- Purpose: stop a tracked robot's rear arm from being pulled below its rest position by the track. A pair works on each arm.
- Origin: the arm's pivot axis, x forward and z up, at rest.
- The arm's hub is an aluminium tube, 66 mm outside. Its free length runs from 16 to 45 mm either side of the middle plane.
- A fixed steel bar, 20 mm across, lies parallel to the pivot at (77.5, −40.0). Its ends are held 46 mm either side of the middle.
- At rest the arm must bear on the bar's underside. It turns 14° clockwise from there and must leave the bar freely.
- The bar is slid in endways after the arm is in place.
- Load: about 3 kN upward on the bar, shared by the pair, with knocks as the arm returns.
- Mud and grit. Yearly need: 200.

The contact has to spread its load, because a flat edge on a round bar would dent. I give the plate a shallow cradle of 10.2 mm radius that comes up under the 20 mm bar. It wraps only the underside, so the arm lifts away freely, and the slightly larger radius lets the bar slide in.

The plate is 6 mm 6061-T6, laser-cut with the cradle in the same cut, and welded to the hub. It meets the hub over nearly a quarter turn, about 45 mm deep. With 1.5 kN on each heel at 64 mm from the middle of that root, the bending is 96 N m / 2,000 mm³ = 48 MPa, which suits metal softened by welding.

The toe's 14 mm radius leaves solid metal under the cradle. Keeping two thin plates instead of one thick one lets them stand far apart, near the bar's held ends, so the bar bends little.

The part in CadQuery (millimetres):

```python
"""Swing heel. Its cradle comes up under the lower tie, so that the track's pull can't draw the arm below its place.
The plate is drawn flat: y here is the brief's z, and z runs along the pivot."""

import math
import cadquery as cq

PLAY = 0.2  # by which the cradle's radius exceeds the bar's
WELD_GAP = 0.2


def polar(centre, radius, angle):
    return centre[0] + radius * math.cos(math.radians(angle)), centre[1] + radius * math.sin(math.radians(angle))


def bearing_of(a, b):
    return math.degrees(math.atan2(b[1] - a[1], b[0] - a[0]))


def relative(point, origin):
    return point[0] - origin[0], point[1] - origin[1]


BELT = 13
TREAD = 11
RUNNING_Z = BELT + TREAD
CAGE_D = 160
SWING_LENGTH, SWING_ANGLE = 190, 210  # from the arm's pivot to its wheel's axle
CAGE = (-387, RUNNING_Z + CAGE_D / 2)
SWING = polar(CAGE, -SWING_LENGTH, SWING_ANGLE)
LOWER_TIE = (-145, 159)
TIE_D = 20
ARM_PLATE = 6
HUB_D = 66
HEEL_R = 14
HEEL_CRADLE = 4


def tangent(a, b):
    """The outward normal's angle, and both ends, of the line that runs anticlockwise from circle a to circle b (x, y, radius)."""
    normal = bearing_of(a, b) - math.degrees(math.acos((a[2] - b[2]) / math.dist(a[:2], b[:2])))
    return normal, polar(a, a[2], normal), polar(b, b[2], normal)


tie = relative(LOWER_TIE, SWING)
toe, cradle = (polar(tie, by, bearing_of((0, 0), tie) - 90) for by in (TIE_D / 2 + HEEL_R - HEEL_CRADLE, -PLAY))
upper, lower = (polar((0, 0), HUB_D / 2 - 1, angle) for angle in (-5, -95))
before, _, toe_start = tangent((*lower, 0), (*toe, HEEL_R))
after, toe_end, _ = tangent((*toe, HEEL_R), (*upper, 0))
toe_middle = polar(toe, HEEL_R, before + (after - before) % 360 / 2)

result = (
    cq.Workplane("XY")
    .moveTo(*upper)
    .lineTo(*lower)
    .lineTo(*toe_start)
    .threePointArc(toe_middle, toe_end)
    .close()
    .extrude(ARM_PLATE)
    .faces(">Z")
    .workplane(origin=(0, 0, 0))
    .pushPoints([(0, 0)])
    .hole(HUB_D + WELD_GAP)
    .pushPoints([cradle])
    .hole(TIE_D + 2 * PLAY)
)
```
